When a welding arm's elbow overruns, a dog strikes a rubber pad. This part backs the pad and passes the blow to the arm's casting. The origin is the elbow axis; x runs along the pad's struck face, y into the pad; angles are from x.

1. Pad: x 85 to 129, y 0 to 36, 14 mm thick. Its dovetail tail, centred on x 107, widens from 12 to 16 mm and ends at y 43.
2. The arm's face has M6 threads at radius 91, 41° and radius 93, 74°. Dowels of 10 mm stand 10 mm out of it at radius 93, 30° and 82°.
3. A bearing of 165 mm diameter surrounds the axis.
4. The forearm's case turns 17 mm above the arm's face. An overtravel switch of 12 mm stands 1 mm out of the case. Its middle reaches x 121, y 36 one degree before the dog meets the pad, and there it must find this part's metal within 4 mm.
5. The blow: up to 7.5 kN along y at x 107.

The yearly number is 25.

The pad only works if its whole rear face is supported, while the fixings lie round a bearing. So the part is a curved block, 14 mm thick, hollowed to a radius of 84 mm to clear the bearing. Its flat face at y 36 runs from x 76 to 129, beyond the pad on the inner side and level with it outside. The dovetail groove is cut into that face. The 14 mm leave 3 mm below the turning case and 2 mm below its switch, which therefore senses the metal behind the pad.

Screws would slip under such a blow, so the dowels take it. It lies 26 mm outside the nearer dowel, which therefore bears about 9.6 kN: 9,600 / (10 x 10) = 96 MPa, acceptable in 6061-T6. That dowel has a round hole. The other has a slot pointing at the first, so spacing errors don't stop assembly.

The M6 heads sink 6.5 mm and stay below the surface. It is milled from flat bar.

The part in CadQuery (millimetres):

```python
"""Elbow stop. It lies round the elbow bearing, and backs the whole pad."""

import math
import cadquery as cq

CLEAR = {3: 3.4, 4: 4.5, 5: 5.5, 6: 6.6, 8: 9, 10: 11, 12: 13.5, 16: 18}
SINK = {3: 6.5, 4: 8, 5: 10, 6: 11, 8: 15, 10: 18}
DOWEL_SLOT = dict(travel=1, play=0.02)  # for a dowel that only clocks a piece which a spigot or another dowel centres


def polar(radius, angle):
    return radius * math.cos(math.radians(angle)), radius * math.sin(math.radians(angle))


ELBOW_STOP = dict(r=(84, 103), arc=88, knee=(105, 72), horn=12, t=14, seat=7.5,
                  bolts=(6, (polar(91, 41), polar(93, 74))), pins=(10, (polar(93, 30), polar(93, 82))))
ELBOW_PAD = dict(x=(85, 129), l=36, tail=(12, 16, 7), corner=2)


def dovetail():
    """Its corners, from the elbow axis outward."""
    x, l, (neck, foot, depth) = ELBOW_PAD["x"], ELBOW_PAD["l"], ELBOW_PAD["tail"]
    return [((sum(x) + across) / 2, l + deep) for across, deep in ((-neck, 0), (-foot, depth), (foot, depth), (neck, 0))]


def stop_dowels():
    """The hole for the dowel behind the pad; the slot for the other, and its slant toward the first."""
    size, ((x, y), (u, v)) = ELBOW_STOP["pins"]
    return size, (x, y), (u, v), math.degrees(math.atan2(v - y, u - x))


s, p = ELBOW_STOP, ELBOW_PAD
corners = [
    *dovetail(),
    (p["x"][1], p["l"]),
    (p["x"][1], p["l"] + s["horn"]),
    polar(*s["knee"]),
    polar(s["r"][1], s["arc"]),
    polar(p["l"] / math.sin(math.radians(s["arc"])), s["arc"]),
]
bolt, bolt_points = s["bolts"]
pin, near, far, slant = stop_dowels()
slot_width = pin + DOWEL_SLOT["play"]

stop = (
    cq.Workplane("XY")
    .polyline(corners).close()
    .extrude(s["t"])
    .cut(cq.Workplane("XY").circle(s["r"][0]).extrude(s["t"]))
    .edges("|Z").fillet(p["corner"])
)
stop = (
    stop.faces(">Z").workplane(origin=(0, 0, 0))
    .pushPoints(bolt_points)
    .cboreHole(CLEAR[bolt], SINK[bolt], s["t"] - s["seat"])
    .pushPoints([near])
    .hole(pin)
    .pushPoints([far])
    .slot2D(DOWEL_SLOT["travel"] + slot_width, slot_width, slant)
    .cutBlind(-s["t"])
)

result = stop
```
